On each of a drone's six arms, a motor mount grips a 22 mm carbon tube between its own half seat and a separate upper half, which is the part wanted here: 600 a year, outdoors. With the tube's axis as datum, the mount's clamping face lies 0.5 mm below it and is 25 mm long and 36 mm wide with 3 mm corners; it has four M3 threads, 8 mm deep, 14 mm to each side of the axis and 13 mm apart along it, centred on its length. The tube ends 4 mm short of the face's motor end, so it fills only 21 mm of the 25. A foot that catches on landing twists the joint with 27 N m, of which a dowel in the mount bears about 15, so the grip must hold the other 12 without crushing the tube.

Four M3 screws at 0.6 N m pull with about 1,000 N each (0.6 / (0.2 × 0.003)). With a friction of 0.2 the grip holds 0.2 × 4,000 × 0.022 = 17.6 N m, against the 12 asked. Spread over the 22 × 21 mm of seat that the tube fills, that is about 9 MPa on the tube, or 11 MPa if the threads run easily.

The cap is milled from aluminium 6061-T6 and anodised. Seat, outline and holes are cut from below in one set-up, so they stay true to each other, and then the top.

It starts 0.5 mm above the axis. With the mount's 0.5 mm that leaves a 1 mm gap, so the screws always squeeze the tube and never close metal on metal. Over the tube 3 mm of metal remain. The outline follows the mount's, the screw holes are 3.4 mm, and the top edges are rounded by 1 mm.

The model, in build123d:

```python
"""Clamp cap."""

from build123d import *

M3_CLEAR = 3.4
TUBE_D = 22
CLAMP_W, CLAMP_FROM, CLAMP_TO, CLAMP_GAP, CAP_H, CLAMP_R = 36, 32, 57, 0.5, 14, 3
CLAMP_HOLES = [(-x, y) for x in (38, 51) for y in (-14, 14)]
CAP_EDGE = 1


def clamp_plan():
    with BuildSketch() as plan, Locations((-(CLAMP_FROM + CLAMP_TO) / 2, 0)):
        RectangleRounded(CLAMP_TO - CLAMP_FROM, CLAMP_W, CLAMP_R)
    return plan.sketch


with BuildPart() as cap:
    extrude(clamp_plan().moved(Pos(0, 0, CLAMP_GAP)), amount=CAP_H - CLAMP_GAP)
    fillet(cap.edges().group_by(Axis.Z)[-1], CAP_EDGE)
    with BuildSketch(Plane.YZ):
        Circle(TUBE_D / 2)
    extrude(amount=-CLAMP_TO, mode=Mode.SUBTRACT)
    with Locations((0, 0, CAP_H)), Locations(*CLAMP_HOLES):
        Hole(M3_CLEAR / 2)

result = cap.part
```
